- Hinge pin on which a drone's arm folds down by 90°, moved by hand a few times a day.
- Datum: middle of the hinge. Two fixed cheeks, each 8 mm thick, have 6.0 mm reamed bores; their outer faces lie at ±27 mm.
- Between them the arm turns on two bronze bushes of 6.0 mm bore, each reaching from 8 to 18.9 mm either side of the datum.
- At full thrust the arm pulls on the pin with 1.6 kN, square to its axis, shared by both bushes. In a hard landing it is 2.3 kN, nearly all on one bush.
- The cheeks' edges are rounded at 7 mm about the pin's axis.
- The pin mustn't work loose under vibration, yet must come out with hand tools to change an arm.
- Used outdoors. 720 a year.

Bending decides this pin. At full thrust each bush passes on 800 N about 10 mm from the middle of its cheek, so the moment is 8 N m. On a 5.93 mm shank that gives 8,000 / 20.5 = 390 MPa, which is why I use 42CrMo4 and not mild steel. In a hard landing the cheek beside the loaded bush takes 1.82 of the 2.3 kN, 9.55 mm away, which makes 17.4 N m and 850 MPa. The steel must therefore be quenched and tempered, to a yield of at least 900 MPa. Even so the margin is only 6%: the pin could stay bent, and I want that tested. Zinc plating protects it outdoors.

The shank is 0.07 mm under the 6.0 mm bores, so the pin slides in by hand after plating. The head is 11 mm across and 3 mm thick, and stays inside the cheek's 7 mm rounding.

At the other end a 5 mm groove takes a standard E-clip. It starts 54.1 mm from the head, so the clip sits just clear of cheeks that measure 54 mm. The groove is outside the cheeks, where no bending reaches it. A 3 mm tail with a chamfer leads the pin through both bushes. It is turned against the tailstock, since it is long for its diameter.

The model, in CadQuery:

```python
"""Pivot pin. z = 0 is the head's underside, on a cheek's outer face 27 mm from the middle of the hinge; the shank runs toward -z."""

import cadquery as cq

LEAD_IN = 0.5
PIVOT_D = 6
CAGE_W = 54
PIN_HEAD, PIN_HEAD_T, PIN_TAIL, PIN_PLAY = 11, 3, 3, 0.07


def revolved(points):
    """A turned piece from half its section, as (radius, z)."""
    return cq.Workplane("XZ").polyline(points).close().revolve(360, (0, 0), (0, 1))


CLIP_GROOVE, CLIP_T = 5, 0.7  # DIN 6799 5
PIN_GRIP = CAGE_W + 0.1

r, g, end = (PIVOT_D - PIN_PLAY) / 2, CLIP_GROOVE / 2, -PIN_GRIP - PIN_TAIL

result = revolved([(0, PIN_HEAD_T), (PIN_HEAD / 2 - 0.8, PIN_HEAD_T), (PIN_HEAD / 2, PIN_HEAD_T - 0.8), (PIN_HEAD / 2, 0), (r, 0), (r, -PIN_GRIP), (g, -PIN_GRIP),
                   (g, -PIN_GRIP - CLIP_T - 0.05), (r, -PIN_GRIP - CLIP_T - 0.05), (r, end + LEAD_IN), (r - LEAD_IN, end), (0, end)])
```
